Behind a server's upright system board runs a gap through which air from the fans could slip back to the inlet; this part blocks it against up to 800 Pa. With x from the chassis front, y from the open side and z from the ground, the board's back is at y = 188 and spans z = 20.5 to 400, the steel wall's face is at y = 199, and raised beads on that wall leave a flat strip from x = 240 to 262. A floor flange covers the foot of the wall up to z = 33.5. The board is lowered onto its posts after this part is in place and then slid 8 to the rear, air is at most about 50 °C, and 20,000 are needed a year.

The gap is 11 and varies with the sheet and the posts, so the part should give way. I cut a plain strip of foam with a steel-rule die and stick it to the wall.

It is 14 across when free, from y = 185 to 199, in a soft foam. At 11.5 across, the board would squeeze it by only 0.5, or 4%. That does not surely close the joint: a die cuts foam this thick to about ±0.5 and the gap varies as well, so a strip could stand clear of the board. At 14 the board squeezes it by 3, or 21%; at about 5 kPa that takes 5000 x 0.01 x 0.3665 = 18 N, still little for a board held on its posts. Even if the foam's face follows the board's whole slide of 8, it ends at x = 259, short of the bead at 262. Along the air's path it is 10 thick, from x = 241 to 251, which keeps it on the flat strip between the beads. At 800 Pa the air pushes with 800 x 0.011 x 0.3665 = 3.2 N, spread over the whole length of the adhesive.

The strip runs from the top of the floor flange at z = 33.5 to the board's upper edge at 400. Below it a hole about 13 high stays open beside the flange. I accept that small leak to keep the strip a simple rectangle with 1 mm corners.

The part in CadQuery (millimetres):

```python
"""Wall baffle."""

import cadquery as cq

T = 1
H = T / 2
FLANGE = 15
WALL = 199.5
FLOOR = 18.5
BOARD_T = 2
BAFFLE_X = 241
BAFFLE_T = 10
BOARD, BOARD_Y = (196, 631, 20.5, 400), 186

y = BOARD_Y + BOARD_T - 3  # the foam is drawn free; the board squeezes it by 3
z = FLOOR + FLANGE

result = (
    cq.Workplane("XY", origin=(BAFFLE_X, y, z))
    .box(BAFFLE_T, WALL - H - y, BOARD[3] - z, centered=False)
    .edges("|X")
    .fillet(1)
)
```
